The last bulkhead of our drone's fuselage carries the pusher motor, and part of the tail foot's landing load reaches it too. Its edge is only 6 mm thick where it meets the thin outer shell. We need a piece on the left that spreads this load into the shell.

Neighbours, with x aft from the nose and z up from the main legs' feet, aircraft level:
- Bulkhead: front face at x = 2413, upright. Its edge is cut square to fit inside the hull at the rear face, x = 2419, so at the front face it stands 1.5 to 2.3 mm clear of the shell.
- Shell: 2.1 mm thick, doubly curved and narrowing aft. It ends at x = 2417, where a tail cone carries its lines on: at x = 2420 the outside is 98 mm from the centre line at z = 678, with the keel at z = 420.
- A wing deck above: underside at z = 720 at the bulkhead.

Loads: 150 N of thrust along x, shared by two sides, and at a hard landing up to 1,400 N upward on this side. The place is dry, inside the tail. 60 a year.

The 1,400 N landing load has to pass through glue, so what counts is bond area on both neighbours. I make a wedge that lies in the corner between them: 12 mm wide along the shell, 1.2 mm thick at its front edge and 7 mm at the bulkhead.

It runs from z = 480 to 718, which stops about 2 mm under the wing deck. In the bulkhead's plane the wedge reaches some 7.3 mm in from the slanting shell, but the first 1.8 mm or so lies over the gap at the bulkhead's edge. That leaves some 5.5 × 238 = 1,310 mm² on the bulkhead, so the glue sees 1,400 / 1,310 = 1.1 MPa even if this piece takes everything. The shell side has more area. The thin front edge lets the stiffness fade out, so the shell is not peeled along a hard line.

The outer face must follow a double curve with 0.05 mm for glue. Printing in PA12 makes that shape directly, and 60 a year would not pay for a mould.

The part in CadQuery (millimetres):

```python
"""Left tail fillet."""

import math
import cadquery as cq

BUTT = 0.16
PLY_FRAME = 6
HULL_WALL = 2.1
HULL = [
    (0, 12, 414, 438, 2.0, 2.0, 426, 0.2),
    (30, 47, 367, 487, 2.1, 2.2, 426, 0.12),
    (100, 87, 326, 565, 2.15, 2.45, 428, 0.09),
    (220, 127, 299, 642, 2.25, 3.15, 432, 0.075),
    (470, 170, 278, 731, 2.3, 3.7, 450, 0.065),
    (800, 188, 270, 787, 2.5, 2.9, 485, 0.065),
    (1300, 192, 271, 813, 2.6, 2.5, 530, 0.065),
    (1700, 186, 282, 811, 2.9, 2.4, 572, 0.065),
    (2040, 168, 302, 781, 3.7, 2.15, 616, 0.065),
    (2250, 137, 340, 766, 4.0, 2.05, 650, 0.07),
    (2420, 98, 420, 757, 3.5, 2.1, 678, 0.08),
    (2580, 47, 558, 753, 2.9, 2.4, 695, 0.095),
]
HULL_SPANS = 16
NOSE_X = 3
TAIL_X = 2570
CONE_X = 2417  # the tail cone is formed apart, so that the shells fit the router
FILLET_W, FILLET_T, FILLET_Z = 12, (1.2, 7), (480, 718)
FRAME_X = (250, 490, 700, 1460, 1670, 2062, CONE_X - 1)


def steps(first, last, count):
    return [first + (last - first) * k / count for k in range(count + 1)]


def curve(points):
    return cq.Edge.makeSpline(points, parameters=list(range(len(points))))


def loop(outer, inner):
    """A closed wire through two fair curves (lists of points), joined by straight lines."""
    return cq.Wire.assembleEdges([
        curve(outer),
        cq.Edge.makeLine(outer[-1], inner[0]),
        curve(inner),
        cq.Edge.makeLine(inner[-1], outer[0]),
    ])


def battens(rows, measure=float):
    """Natural cubic splines through the columns of a table, as a function of its first column."""
    knots = [measure(row[0]) for row in rows]
    gaps = [b - a for a, b in zip(knots, knots[1:])]
    columns = list(zip(*rows))[1:]
    bends = [[0.0] * len(knots) for _ in columns]
    for v, bend in zip(columns, bends):
        for k in list(range(1, len(knots) - 1)) * 30:
            kink = (v[k + 1] - v[k]) / gaps[k] - (v[k] - v[k - 1]) / gaps[k - 1]
            bend[k] = (6 * kink - gaps[k - 1] * bend[k - 1] - gaps[k] * bend[k + 1]) / (2 * (gaps[k - 1] + gaps[k]))

    def row(x):
        at = measure(x)
        k = min(max(sum(knot <= at for knot in knots) - 1, 0), len(knots) - 2)
        a, b = (knots[k + 1] - at) / gaps[k], (at - knots[k]) / gaps[k]
        return [a * v[k] + b * v[k + 1] + ((a ** 3 - a) * m[k] + (b ** 3 - b) * m[k + 1]) * gaps[k] ** 2 / 6 for v, m in zip(columns, bends)]

    return row


hull_row = battens(HULL, lambda x: math.sqrt(x + 3))  # fair over the root of x, which rounds the nose


def oval(angle, fullness):
    c, s = math.cos(math.radians(angle)), math.sin(math.radians(angle))
    reach = (abs(c) ** fullness + abs(s) ** fullness) ** (-1 / fullness)
    return reach * c, reach * s


def hull_surface(x, angle):
    """The right side's outer face: -90 degrees is the keel, 90 the crown."""
    half, keel, crown, above, below, widest, draft = hull_row(x)
    across, up = oval(angle, above if angle > 0 else below)
    height = crown - widest if angle > 0 else widest - keel
    return cq.Vector(x, BUTT / 2 + half * across, widest + (height - draft * half * abs(across)) * up)


def hull_normal(x, angle):
    return (hull_surface(x, angle + 0.05) - hull_surface(x, angle - 0.05)).cross(hull_surface(x + 0.05, angle) - hull_surface(x - 0.05, angle)).normalized()


def hull_point(x, angle, depth=0):
    """The point of station x that lies so deep under the outer face."""
    n = hull_normal(x, angle)
    return hull_surface(x, angle) - cq.Vector(0, n.y if abs(angle) < 90 else 0, n.z) * (depth / (1 - n.x ** 2))


def hull_side(x, depth):
    return [hull_point(x, angle, depth) for angle in steps(-90, 90, HULL_SPANS)]


def make_tail_fillet():
    """Gives the last bulkhead, and so the pusher, a wide bond to the shell."""
    face = FRAME_X[6] - PLY_FRAME / 2
    sections = [loop(hull_side(x, HULL_WALL + 0.05), hull_side(x, HULL_WALL + t)[::-1]) for x, t in zip(steps(face - FILLET_W, face, 2), steps(*FILLET_T, 2))]
    window = (
        cq.Workplane("XZ")
        .moveTo(NOSE_X, FILLET_Z[0])
        .rect(TAIL_X - NOSE_X, FILLET_Z[1] - FILLET_Z[0], centered=False)
        .extrude(250, both=True)
    )
    return cq.Workplane(obj=cq.Solid.makeLoft(sections)).intersect(window)


piece = make_tail_fillet()

result = piece.mirror("XZ")
```
